The main rubber seal in a connector's cable gland suits sheaths down to 10.5 mm. An added piece must extend it to thinner cable, from 7.5 to 10.5 mm.

- The main seal is a tube with a 13.2 mm bore, 11.5 mm long, with a flat top 18.8 mm across.
- Fingers round it squeeze its upper end inward by up to 2.3 mm.
- The cable is pushed in from the top. It must not carry this piece through; the hole below is 14.4 mm wide.
- Installers with thicker cable take the piece out by hand and throw it away.
- Before tightening, the free room above the main seal is 16.5 mm across and 2 mm high.
- Outdoors, −25 to +60 °C, waterproof; 200,000 a year.

It has to pass the squeeze on to the sheath, so it is a soft silicone tube like the rubber round it. The outside is 13.4 mm, a light press of 0.1 mm a side in the main seal, which holds it in transit and still lets it be pulled out.

The 10.6 mm bore just passes a 10.5 mm sheath. To touch a 7.5 mm sheath it closes 1.55 mm a side, and up to 0.75 mm of the stroke is left for squeeze. That is the thinnest margin in the gland and wants a pull test.

A flat head, 16 mm across and 1 mm thick, lies on the main seal. It stops the cable from pushing the tube through, and gives fingers an edge to pull.

Chamfers of 0.5 mm lead the tube into the seal and the cable into the bore. Compression moulding, parted at the head's face, keeps flash off the sealing surfaces.

The part in CadQuery (millimetres):

```python
"""Reducer seal. A tube whose flat head lies on the cable seal: the cable can't push it through, and it is pulled out by the head."""

import cadquery as cq

FINGER_L = 10
SEAL_SUNK = 1.5
LEAD_IN = 0.5
REDUCER_D, REDUCER_BORE, HEAD_D, HEAD_T = 13.4, 10.6, 16, 1  # an inner seal for cable to 10.5 mm, pulled out for thicker cable
SEAL_L = SEAL_SUNK + FINGER_L

reducer = (
    cq.Workplane("XY")
    .circle(REDUCER_D / 2)
    .extrude(SEAL_L)
    .faces(">Z")
    .workplane()
    .circle(HEAD_D / 2)
    .extrude(HEAD_T)
    .faces(">Z")
    .workplane()
    .hole(REDUCER_BORE)
)
reducer = reducer.faces("<Z").edges(cq.selectors.RadiusNthSelector(-1)).chamfer(LEAD_IN)
reducer = reducer.faces(">Z").edges(cq.selectors.RadiusNthSelector(0)).chamfer(LEAD_IN)

result = reducer
```
